Four of these carry the shelves of a binder cabinet, two on the inside of each side panel. Heights are from the top of the cabinet's floor panel, which is level with the piece's foot; there is 1,700 mm of room above it. Its inner face must lie 19.4 mm from the side panel, level with the front post, so that binders slide past. Shelves are 20 mm deep and need 320 mm or more between them, adjustable in steps of 60 mm or less without tools. Each shelf corner hangs on a hook 16 mm wide and 7 mm high, which enters the inner face and drops behind it; the hook's gap is 1.5 mm. A corner brings 123 N, and four shelves may be loaded at once. 80,000 are needed a year.

A hat section gives a standing face for the hooks, hollow space behind it and two flanges to spot weld to the side panel. I roll form it from 0.8 mm DC01 steel with the slots punched in the flat strip first, then powder coat it with the side.

The crown is 30 mm wide and 19.4 mm high, and the flanges stand out 9 mm each side for the weld electrodes. Length is 1,600 mm.

There are 29 slots, 17 mm wide and 9 mm high, which leaves 1 mm beside the hook and 2 mm above it. The pitch is 49.5 mm: seven steps make 346.5 mm, or 326.5 mm clear under a 20 mm shelf.

Four loaded corners add up to 490 N. Through a slot about 53 mm² of steel remains, so the stress is about 9 MPa. The 0.8 mm sheet fits the hook's gap with room for paint.

CAD program (FreeCAD, mm):

```python
"""Upright."""

import FreeCAD as App
import Part
from FreeCAD import Vector

POST = 20
THIN = 0.6
SHEET = 0.8
UPRIGHT_W = 30
UPRIGHT_L = 1600
WELD_FLANGE = 9
SLOT, SLOT_PITCH, SLOT_FIRST, SLOTS = (17, 9), 49.5, 157, 29  # five rows of A4 binders, each 325 clear


def hat(width, height, t, length):
    """Hat section standing on its two welding flanges."""
    outer, foot = width / 2, width / 2 + WELD_FLANGE
    w = outer - t
    right = [(w, height - t), (w, 0), (foot, 0), (foot, t), (outer, t), (outer, height)]
    left = [(-x, y) for x, y in reversed(right)]
    points = [Vector(x, y, 0) for x, y in right + left]
    profile = Part.Face(Part.makePolygon(points + points[:1]))
    body = profile.extrude(Vector(0, 0, length))

    def bends(shape, inside):
        edges = []
        for edge in shape.Edges:
            p = edge.Vertexes[0].Point
            if edge.BoundBox.ZLength > length / 2 and abs(p.x) < foot - t / 2:
                if (t / 2 < p.y < height - t / 2) == inside:
                    edges.append(edge)
        return edges

    # inside of the bends, then outside
    body = body.makeFillet(t, bends(body, True))
    # the inner fillets leave new upright edges, so pick the outer corners by height
    corners = [e for e in bends(body, False)
               if min(abs(e.Vertexes[0].Y), abs(e.Vertexes[0].Y - height)) < 1e-4]
    return body.makeFillet(2 * t, corners)


crown = POST - THIN
slot = Part.makeBox(SLOT[0], SHEET, SLOT[1], Vector(-SLOT[0] / 2, crown - SHEET, SLOT_FIRST))
slot = slot.makeFillet(SHEET / 2, [e for e in slot.Edges if e.BoundBox.YLength > SHEET / 2])
slots = [slot.translated(Vector(0, 0, i * SLOT_PITCH)) for i in range(SLOTS)]
upright = hat(UPRIGHT_W, crown, SHEET, UPRIGHT_L).cut(slots)

result = upright
Part.show(result)
```
